- Links a robot's wrist to its tool flange and bends measurably under 80 N.
- Datum: tool face, z toward the wrist.
- Tool flange: Ø30 post, top at z = 18, with Ø9.97 pilot, six M4 x 14 on Ø21 (first at 30°) entering 7 mm, and a Ø4 pin at x = 11.5. Round it is a Ø83 bore, sealed by a 2 mm O-ring; its rim ends at z = 46.05 and must stay clear.
- Wrist: Ø75.9 spigot ending at z = 47.55, eight radial countersunk M3 at z = 52.05 (first at 22.5°), Ø3 dowel at x = −35. A Ø90 rubber band, 7.5 mm wide, starts at z = 47.55.
- Circuit board, Ø63, under the spigot, on 1 mm spacers: four M2.5 on Ø55 at 40°, 125°, 205° and 320°.
- Socket, Ø8, enters along x at z = 35.65.
- Three strain gauges, 7 x 5 mm.
- Overload: 75 N m, tipping or twisting.
- 4,000 a year.

All load should pass a few short beams that gauges can read. The hub screws to the post; three curved windows, 8 mm wide, leave three spokes to the rim, 7 mm thick and 9.4 wide at the narrowest. Each gives a gauge a flat place.

Tipping is the harder overload: at 75 N m the worst spoke carries 2 × 75 / (3 × 0.0195) = 2.6 kN, which bends it to about 135 MPa over its 4 mm half length. 7075-T6 yields near 500, so it springs back after overloads. At 80 N axially the strain is only about 20 microstrain, which calls for silicon gauges.

The rest is turned from bar. Above the spokes a Ø64 room has a ledge at z = 29 for the board's spacers. The M4 heads end level with the ledge, so the board clears them by 1 mm. Outside, a Ø70 waist leaves space for the socket, and the O-ring's groove leaves 1.6 mm for its 2 mm cord. A 1 mm shoulder at Ø90 carries the band, 0.5 mm clear of the flange's rim, so the two metal parts touch only at the hub.

The part in build123d (millimetres):

```python
"""Sensor body."""

import math
from types import SimpleNamespace as Sizes
from build123d import *

WRIST_3 = 116.55
PILOT = 0.03  # clearance of a spigot
SHIM_T = 0.2  # on each race of an output bearing, picked in steps of 0.02 to the measured seat: ring and retainer are screwed down solid, and pinch the race by one step at most
LEAD_IN = 0.5
PITCH = {2.5: 0.45, 3: 0.5, 4: 0.7, 5: 0.8, 6: 1, 8: 1.25}
TAP_DRILL = {2.5: 2.05, 3: 2.5, 4: 3.3, 5: 4.2, 6: 5, 8: 6.8}
CLEARANCE = {2.5: 2.9, 3: 3.4, 4: 4.5, 5: 5.5, 6: 6.6, 8: 8.5}
SUNK_HEAD = 2.24  # x d
BAND_T = 1.7
SPIGOT_R, SPIGOT_BORE_R, COLLAR_L = 38, 32, 8.5  # screwed wrist coupling
COLLAR_SCREWS, DOWEL_R, DOWEL_D, DOWEL_L = 8, 35, 3, 8
BALL_W = 7
SEAL_W = 4
WAVE = Sizes(high=1.7, w=3, nested=3, bite=0.1)  # washers that preload the rotor's bearings by more than the gear's thrust and the rotor's weight
REAR_T = 4
REAR_LIP = 1.5
HUB_WALL = 3
STAR_RISE = 2.5
STAR_T = 2
LINING_T = 0.8
WASHER_T = 1
DISC_CONE = 0.4
SPIRAL = Sizes(t=0.5, wall=1.3, groove=0.4, spigot=0.8)  # retaining ring on the rotor's end, and the spigot of the encoder hub under it
ENCODER_T, ENCODER_GAP = 2.5, 1.4  # ring to board: 0.5 of air over the read head
ENCODER_HUB = Sizes(wall=3.4, high=6.5, screw_z=4, flat=0.4, flat_l=5, screw=4, tip=2)
BOARD_T = 1.6
LEAD_NOTCH = (7, 12)
BRIDGE_T = 1.5
RATIO, EFFICIENCY = 100, 0.75  # of the gears
CAM_NOSE = 5.5  # of a rotor shaft beyond the wave generator, for its circlip and the bore's seal


def module(**sizes):
    """A module's sizes, with the heights that follow from its stack of parts."""
    s = Sizes(**sizes)
    lift = round(s.motor.torque * RATIO * EFFICIENCY)
    s.rated = min(lift, s.gear.rated)  # N m that motor and gear give without end, for the gear's whole life
    s.amps = round(min(lift, s.gear.mean) / (RATIO * EFFICIENCY * s.motor.per_amp), 1)  # the controller holds a cycle's mean torque to the gear's limit
    s.peak_amps = round(s.peak / (RATIO * EFFICIENCY * s.motor.per_amp), 1)
    s.room_r = s.r - s.wall
    s.post_r = s.room_r - 4.5
    s.board_r = s.room_r - 0.5
    s.board_seat_r = s.room_r + 0.4
    s.way_r = s.board_r - LEAD_NOTCH[0] / 2
    s.pot_r = s.motor.od / 2 + s.pot_wall
    s.ear_r = s.pot_r + 1.5
    s.pot_bore_r = s.motor.od / 2 - s.motor.rim + 0.6  # as cast
    s.cam_d = s.ball.bore - 2
    s.hub_r = s.ball.od / 2 + HUB_WALL
    s.tail_d = s.ball.bore - 1
    s.z_roller = s.ring.recess - s.foot
    s.z_retainer = s.z_roller + s.roller.w
    s.z_outer_seat = s.z_roller - SHIM_T
    s.z_inner_seat = s.z_retainer + SHIM_T
    s.z_cup = s.z_retainer + s.retainer.t + 1
    s.z_ceiling = s.z_cup - s.flange.hub_t
    s.z_gear = s.z_cup + s.gear.length
    s.z_spline = s.z_gear - s.gear.w
    s.z_shoulder = s.z_spline + s.gear.screw + 6
    s.z_floor = s.z_retainer + 5 if s.coupling else s.z_shoulder
    s.z_nose = s.z_spline - CAM_NOSE
    s.z_front = s.z_gear + SEAL_W + WAVE.high
    s.z_hub = s.z_front + BALL_W
    s.z_drum = s.z_hub + 0.8
    s.z_stack = s.z_drum + s.motor.shoulder
    s.z_bulkhead = s.z_stack - s.motor.overhang - 1
    s.z_stack_top = s.z_stack + s.motor.stack
    s.z_pot = s.z_stack_top + s.motor.overhang + 1
    s.z_deck = s.z_pot + REAR_T
    s.z_rear = s.z_deck - REAR_LIP - BALL_W
    s.z_star = s.z_deck + STAR_RISE
    s.z_washer = s.z_star + STAR_T + LINING_T
    s.z_disc = s.z_washer + WASHER_T
    s.z_shim = s.z_disc + s.disc.t + DISC_CONE
    s.z_encoder = s.z_star + s.brake_l
    s.z_spiral = s.z_encoder + SPIRAL.spigot
    s.z_board = s.z_encoder + ENCODER_T + ENCODER_GAP
    s.z_parts = s.z_board + BOARD_T
    s.z_ring = s.z_parts + ENCODER_GAP
    s.z_tail = s.z_ring + ENCODER_HUB.high
    s.z_bridge = s.z_parts + s.standoff
    s.z_cap_seat = s.z_bridge + BRIDGE_T + s.cap_standoff
    return s


SMALL = module(
    name="Small", r=45, foot=60, band=9, rim=35, top=64, cap_edge=8, posts=(60, 180, 300),
    wall=3, pot_wall=4, ears=(30, 150, 210, 330), cap_wall=2.3, standoff=12, cap_standoff=7, peak=54, speed=180, coupling=None,
    ring=Sizes(r=43.5, t=2.5, rim=0, recess=5.5, circle=40.8, n=8, m=2.5, screw=8),
    roller=Sizes(bore=60, od=76, w=8, d=3, kn=8.7, grams=(50, 40)),
    flange=Sizes(shoulder=32.5, hollow=22, hub_t=8, seal_od=71),
    retainer=Sizes(r=32.5, t=3, circle=26, n=6, m=3, screw=8),
    gear=Sizes(size=20, rated=52, mean=64, od=70, w=7.5, length=28.8, pd=50.8, hatch=55, circle=31, m=3, screw=12, boss=32, boss_t=4.3, bore=16, boss_circle=12, boss_m=5, boss_screw=14, pin=(3, 8), pin_circle=13.1, grams=(130, 56, 65)),
    motor=Sizes(od=60, stack=10, overhang=4.5, gap_d=43, bore=33, shoulder=1.5, rim=1.8, torque=0.5, per_amp=0.13, wire="AWG20", paths=1, grams=(68, 55, 45)),
    ball=Sizes(bore=20, od=32, code="ball bearing 61804-2Z, 20 x 32 x 7", seal_od=28), wave=Sizes(t=0.3, waves=3, free=2.4, newtons=38), shaft_bore=14, cam_flat=0.4, cam_groove=17,
    tube=Sizes(od=13, bore=10, bush=15), encoders=(34.5, 30), magnet_bore=22, key_angle=215,
    pin_r=25, lining_od=35, circlip_t=1.2, brake_l=6.6, disc=Sizes(od=34.6, bore=19.4, t=0.4, free=1.2, newtons=76),  # slips at 0.75 N m
    supply_amps=2.5, fuse=3, brake_angle=105, lead_angle=262, plugs={"J1": (27, 148), "J2": (24, 0), "J3": (25, 262), "J4": (29, 78)},
    motor_loop=22, slack=Sizes(axis=36, port=37, motor=65, brake=27))
FLANGE_L = WRIST_3 - SMALL.foot - SMALL.band
CUP = Sizes(room_r=41.5, gap=0.5, floor=14, post_r=15, post=18, pilot_r=5, circle=10.5, screws=6, pin_r=11.5, pin_d=4, moat=(30, 9.5))
SENSOR = Sizes(r=41, waist=(35, 41), shoulder=1, web=7, window=(15.5, 23.5), spoke=10, ledge=29, spacer=1, board_r=31.5, circle=27.5, groove=(42.2, 44.8), groove_r=39.9)
SPOKES = (60, 180, 300)
TOOL_BOARD_SCREWS = (40, 125, 205, 320)
SOCKET_Z = 35.65
ALONG_X = Rot(0, 90, 0)


def tan(angle):
    return math.tan(math.radians(angle))


def polar(r, angle, *z):
    return (r * math.cos(math.radians(angle)), r * math.sin(math.radians(angle)), *z)


def evenly(count, start=0):
    return [start + 360 * k / count for k in range(count)]


def chamfered(profile):
    """A closed outline of (r, z) corners; a third number chamfers that corner."""
    points = []
    for k, (r, z, *cut) in enumerate(profile):
        if not cut:
            points.append((r, z))
            continue
        for other in (profile[k - 1], profile[(k + 1) % len(profile)]):
            share = cut[0] / math.dist((r, z), other[:2])
            points.append((r + (other[0] - r) * share, z + (other[1] - z) * share))
    return points


def half_section(profile, plane=Plane.XZ, blends=()):
    """The sketch of a turned shape: about z, or about x on Plane.ZX. blends: corners, each with its radius."""
    with BuildSketch(plane) as section:
        with BuildLine():
            Polyline(*chamfered(profile), close=True)
        make_face()
        for corner, radius in blends:
            fillet(section.vertices().sort_by_distance((*corner, 0))[0], radius)
    return section.sketch


def ring_profile(bore, od, low, high, edge=0):
    cut = (edge,) if edge else ()
    return [(bore / 2, low, *cut), (od / 2, low, *cut), (od / 2, high, *cut), (bore / 2, high, *cut)]


def turned(profile):
    with BuildPart() as piece:
        revolve(half_section(profile), Axis.Z)
    return piece.part


def hole(at, along, d, depth, **more):
    """A drilled hole; depth is that of its full diameter."""
    return dict(at=tuple(at), along=tuple(along), d=d, depth=depth, **more)


def tapped(at, along, m, engaged):
    """A tapped hole for a screw that goes in so far, or through a wall so thick."""
    thread = round(engaged + 2 * PITCH[m], 1)
    return hole(at, along, TAP_DRILL[m], round(thread + 1.7 * PITCH[m], 1), tap=m, tap_depth=thread)


def reamed(at, along, d, depth):
    return hole(at, along, round(d - 0.2, 1), depth, ream=d)


def drilled(holes):
    """What the drills, taps, reamers and countersinks take away."""
    tools = []
    for h in holes:
        r, depth = h.get("ream", h["d"]) / 2, h["depth"]
        side = [(r, 0), (r, depth)]
        if "tap" in h:
            side = [(h["tap"] / 2, 0), (h["tap"] / 2, h["tap_depth"]), (r, h["tap_depth"]), (r, depth)]
        if "countersink" in h:
            side = [(h["countersink"] / 2, 0), (side[0][0], h["countersink"] / 2 - side[0][0]), *side[1:]]
        point = 0 if h.get("flat") else h["d"] / 2 / tan(59)
        tools.append(Plane(h["at"], z_dir=h["along"]).location * turned([(0, 0), *side, (0, depth + point)]))
    return tools


def collar(shoulder):
    """The outside of a wrist collar, its mouth and the seat for the spigot."""
    r, mouth = SMALL.r - BAND_T, shoulder + COLLAR_L
    return [(r, shoulder), (r, mouth, 0.3), (SPIGOT_R, mouth, LEAD_IN), (SPIGOT_R, shoulder), (SPIGOT_BORE_R, shoulder)]


def collar_screw_places(frame):
    """Frame: on the seat of a wrist coupling, z toward the collar's mouth, x toward the dowel."""
    return [frame * Rot(0, 0, a) * Pos(SMALL.r - BAND_T, 0, SMALL.band / 2) * ALONG_X for a in evenly(COLLAR_SCREWS, 180 / COLLAR_SCREWS)]


def spot(frame, x=0, y=0, z=0):
    return [round(v, 4) for v in (frame * Pos(x, y, z)).position]


def way(frame, x=0, y=0, z=0):
    return [round(v, 7) for v in (frame * Pos(x, y, z)).position - frame.position]


def collar_holes(frame):
    sunk = [hole(spot(p), way(p, z=-1), CLEARANCE[3], 6, countersink=3 * SUNK_HEAD + 0.4) for p in collar_screw_places(frame)]
    return [*sunk, reamed(spot(frame, DOWEL_R), way(frame, z=-1), DOWEL_D + PILOT, DOWEL_L / 2 + 1)]


def sensor_body_profile():  # its shoulder carries the joint's band, clear of the flange's rim
    under = FLANGE_L - SENSOR.shoulder
    return [(CUP.pilot_r, CUP.post, LEAD_IN), (SENSOR.waist[0], CUP.post, LEAD_IN), SENSOR.waist, (SENSOR.r, SENSOR.waist[1], LEAD_IN), (SENSOR.r, under), (SMALL.r, under), (SMALL.r, FLANGE_L),
            *collar(FLANGE_L), (SPIGOT_BORE_R, SENSOR.ledge), (SENSOR.window[1] + 0.5, SENSOR.ledge), (SENSOR.window[1] + 0.5, CUP.post + SENSOR.web), (CUP.pilot_r, CUP.post + SENSOR.web)]


def sensor_windows():
    """Three curved slots leave the spokes that bend under load; they bear the torque at which a wrist's brake slips."""
    mid, width = sum(SENSOR.window) / 2, SENSOR.window[1] - SENSOR.window[0]
    clear = math.degrees((SENSOR.spoke + width) / 2 / mid)
    with BuildSketch() as windows:
        for angle in SPOKES:
            with BuildLine(mode=Mode.PRIVATE):
                arc = CenterArc((0, 0), mid, angle + clear, 120 - 2 * clear)
            SlotArc(arc, width)
    return windows.sketch


def sensor_hub_holes():
    top = CUP.post + SENSOR.web
    screws = [hole(polar(CUP.circle, a, top), (0, 0, -1), CLEARANCE[4], SENSOR.web + 0.3) for a in evenly(CUP.screws, 30)]
    return [*screws, reamed((CUP.pin_r, 0, top), (0, 0, -1), CUP.pin_d + PILOT, SENSOR.web + 1.5)]


def sensor_rim_holes():
    board = [tapped(polar(SENSOR.circle, a, SENSOR.ledge), (0, 0, -1), 2.5, 5.4) for a in TOOL_BOARD_SCREWS]
    return [*board, *collar_holes(Pos(0, 0, FLANGE_L) * Rot(0, 0, 180)), hole((SENSOR.waist[0], 0, SOCKET_Z), (-1, 0, 0), 9.5, 5)]


with BuildPart() as body:
    revolve(half_section(sensor_body_profile()), Axis.Z)
    revolve(half_section(ring_profile(2 * SENSOR.groove_r, 2 * SENSOR.r + 2, *SENSOR.groove)), Axis.Z, mode=Mode.SUBTRACT)
    extrude(sensor_windows(), SENSOR.ledge, dir=(0, 0, 1), mode=Mode.SUBTRACT)
    add(drilled(sensor_hub_holes() + sensor_rim_holes()), mode=Mode.SUBTRACT)

result = body.part
```
